This spring opens the legs of a divider and holds its joint together. Sizes are from the pivot, with the tool's centre line upward.

The legs are 2.9 mm thick. Each has a notch with a 0.85 mm root radius. Closed, the notch centres lie 1.70 mm above the pivot and 6.38 mm either side; with the legs swung 30° they are at 4.66 and 4.68 mm. The spring must pinch them together throughout, turning each leg outward with at least 200 N mm. It must also stay on the legs if the handle is knocked.

Closed, the legs' upper ends reach 11.5 mm above the pivot and 9.5 mm off the centre line. An 11 mm flange surrounds the pivot. On the centre line at the top, a handle is riveted through with an oval tenon, 4.2 × 1.5 mm. Its shoulder may sit up to 30 mm above the pivot.

Life is 10,000 full swings in an oily workshop. Yearly need: 8,000.

The closed notches have a lever of only 1.70 mm, so 200 N mm needs at least 118 N of pinch. I aim for 158 N, an estimate to be tested. A C-shaped strip 26 mm outside passes round the legs' upper ends.

The crown is 22.45 mm from the line of force. With 1.3 mm strip, 14.5 mm wide less a 1.6 mm slot, the stress is 158 × 22.45 / (12.9 × 1.3² / 6) = about 975 MPa. That calls for hardened and tempered spring steel. The width falls to 7 mm at the ends, following the moment. The slot is an ellipse lying along the strip, which keys the tenon and costs little width.

At each end a tongue bends inward into the notch, at a 6 mm mean radius that soft strip takes easily. Ears either side, 3.05 mm apart, straddle the leg and limit sideways tilt. The part is blanked and lanced flat, then curled tighter than its fitted shape to give the preload.

The part in CadQuery (millimetres):

```python
"""Bow. C-spring as fitted; at each end two ears straddle the leg, and the tongue between them hooks into its notch.

The origin is the centre of the curl, 11.8 mm above the pivot; +X points up the tool's centre line, to the handle.
"""

from math import cos, exp, radians, sin
import cadquery as cq

LEG_T = 2.9  # 3 mm strip, ground on both faces
BOW_D, BOW_T = 26, 1.3
BOW_W, BOW_END_W = 14.5, 7  # widened at the crown, which has the slot and the greatest moment
BOW_TAPER = 58  # degrees from the crown, in which it does most of its narrowing
CURL, EAR_L = 119, 6.8  # degrees that it is round on each side of the crown, and the straight ends beyond
RECESS_W = LEG_T + 0.15  # between the ears, which run on the leg as lanced and hardened
HOOK_AT, HOOK_R, HOOK_ANGLE, HOOK_L = 1.3, 6, 39, 1.4  # flat, bend and tip of the tongue between the ears, along its middle
SLOT_L, SLOT_W = 4.4, 1.6  # in the crown: an ellipse along the strip, which raises the stress least


def polar(length, angle):
    return cq.Vector(length * cos(radians(angle)), length * sin(radians(angle)), 0)


BOW_R = (BOW_D - BOW_T) / 2
HOOK_CENTRE = polar(BOW_R - HOOK_R, CURL) + polar(HOOK_AT, CURL + 90)


def bow_width(angle):
    """Of the strip, so many degrees from the crown."""
    return BOW_END_W + (BOW_W - BOW_END_W) * exp(-(angle / BOW_TAPER) ** 2)


def taper_line(radius):
    """Upper edge of the strip, carried in or out to a radius."""
    angles = range(-165, 166, 15)
    points = [polar(radius, angle) + cq.Vector(0, 0, bow_width(angle) / 2) for angle in angles]
    return cq.Edge.makeSpline(points, parameters=[float(angle) for angle in angles])


inner, outer = BOW_R - BOW_T / 2, BOW_R + BOW_T / 2
start = polar(outer, -CURL)
bow = (
    cq.Workplane("XY", origin=(0, 0, -BOW_W))
    .moveTo(start.x, start.y)
    .threePointArc((outer, 0), polar(outer, CURL))
    .polarLine(EAR_L, CURL + 90)
    .polarLine(-BOW_T, CURL)
    .polarLine(-EAR_L, CURL + 90)
    .threePointArc((inner, 0), polar(inner, -CURL))
    .polarLine(EAR_L, -CURL - 90)
    .polarLine(BOW_T, -CURL)
    .close()
    .extrude(2 * BOW_W)
)

# the tapered edges, square to the strip
taper = cq.Face.makeRuledSurface(taper_line(BOW_R / 2), taper_line(BOW_R * 3 / 2))
waste = cq.Workplane(obj=cq.Solid.extrudeLinear(taper, cq.Vector(0, 0, BOW_W)))
bow = bow.cut(waste).cut(waste.mirror("XY"))

recess = (
    cq.Workplane(cq.Plane(HOOK_CENTRE + polar(HOOK_R, CURL), polar(1, CURL), (0, 0, 1)))
    .rect(2 * BOW_T, EAR_L, centered=(True, False))
    .extrude(RECESS_W / 2, both=True)
)
bow = bow.cut(recess).cut(recess.mirror("XZ"))

hook_inner, hook_outer = HOOK_R - BOW_T / 2, HOOK_R + BOW_T / 2
hook_end = CURL + HOOK_ANGLE
root = polar(hook_inner, CURL)
hook = (
    cq.Workplane("XY", origin=HOOK_CENTRE.toTuple())
    .moveTo(root.x, root.y)
    .polarLine(BOW_T, CURL)
    .threePointArc(polar(hook_outer, CURL + HOOK_ANGLE / 2), polar(hook_outer, hook_end))
    .polarLine(HOOK_L, hook_end + 90)
    .polarLine(-BOW_T, hook_end)
    .polarLine(-HOOK_L, hook_end + 90)
    .threePointArc(polar(hook_inner, CURL + HOOK_ANGLE / 2), root)
    .close()
    .extrude(RECESS_W / 2, both=True)
)
bow = bow.union(hook).union(hook.mirror("XZ"))

slot = cq.Workplane("YZ").ellipse(SLOT_L / 2, SLOT_W / 2).extrude(BOW_D)
result = bow.cut(slot)
```
